Job: take the upward thrust of a switch's opening spring and guide the tube inside that spring.

Take the spring's axis as x = y = 0, rear positive, and the face the spring pushes on as z = 0.

- Spring: below the face, 65 outside and 50 inside, up to 2,050 N upward.
- Guided tube: 48 outside, runs up through the part over a 51 mm stroke and tilts by up to 1.4° from upright on the way.
- Support: the front of a steel frame beam at y = 36. Two gussets, 5 thick, stand under the part from the beam forward to y = 0, with their inner faces at x = ±35.
- Room above: insulator arms begin at z = 47.

The spring is charged and released 1,000 times in the switch's life. The room is dusty, −5 to +40 °C, with occasional condensation. Yearly need: 1,200.

A flat shelf does this job, because the gussets already carry the overhang back to the beam. It is 8 mm S235 plate, laser cut, welded to beam and gussets and powder coated.

The plate is 80 wide, so its edges end flush with the gussets' outer faces. It reaches 40 in front of the axis, 7.5 past the spring. The front corners are rounded to 30, which still leaves the whole spring end covered.

The hole is 49 for the 48 tube. A tube tilted by 1.4° in an 8 mm plate needs about 48.2, so it can't jam, yet the hole still keeps it in line.

The weakest place is beside the hole, where the gussets end. Two lands of 15.5 x 8 remain there, with a section modulus of 331 mm³. Half the thrust acts about 18 mm further forward: 1,025 N x 18 mm / 331 mm³ = 56 MPa, well under the steel's 235.

The model, in FreeCAD:

```python
"""Spring bridge. Stands out from the middle beam, takes the opening spring's thrust and guides the tube inside that spring."""

import math
import FreeCAD as App
import Part
from FreeCAD import Vector


def polar(radius, angle, centre=(0, 0)):
    """(y, z) at a radius and an angle about a shaft."""
    return centre[0] - radius * math.cos(math.radians(angle)), centre[1] + radius * math.sin(math.radians(angle))


def plus(a, b):
    return a[0] + b[0], a[1] + b[1]


BEAM_Y = -72
MAIN = (-64, 333)
LEVER_SWING = 57
LEVER_OPEN = -LEVER_SWING / 2
CRANK_PIN = polar(50, LEVER_OPEN)
CAGE_TUBE = (45, 48, 188)
BRIDGE_T = 8
BRIDGE_R = 40
CAGE = plus(MAIN, CRANK_PIN)

root = BEAM_Y - CAGE[0]
bridge = Part.makeBox(2 * BRIDGE_R, root + BRIDGE_R, BRIDGE_T, Vector(-BRIDGE_R, -BRIDGE_R, 0))
corners = [
    e for e in bridge.Edges
    if e.BoundBox.ZLength > BRIDGE_T / 2 and abs(e.CenterOfMass.y + BRIDGE_R) < 0.01
]
bridge = bridge.makeFillet(30, corners)
bridge = bridge.cut(Part.makeCylinder((CAGE_TUBE[1] + 1) / 2, BRIDGE_T))

result = bridge
Part.show(result)
```
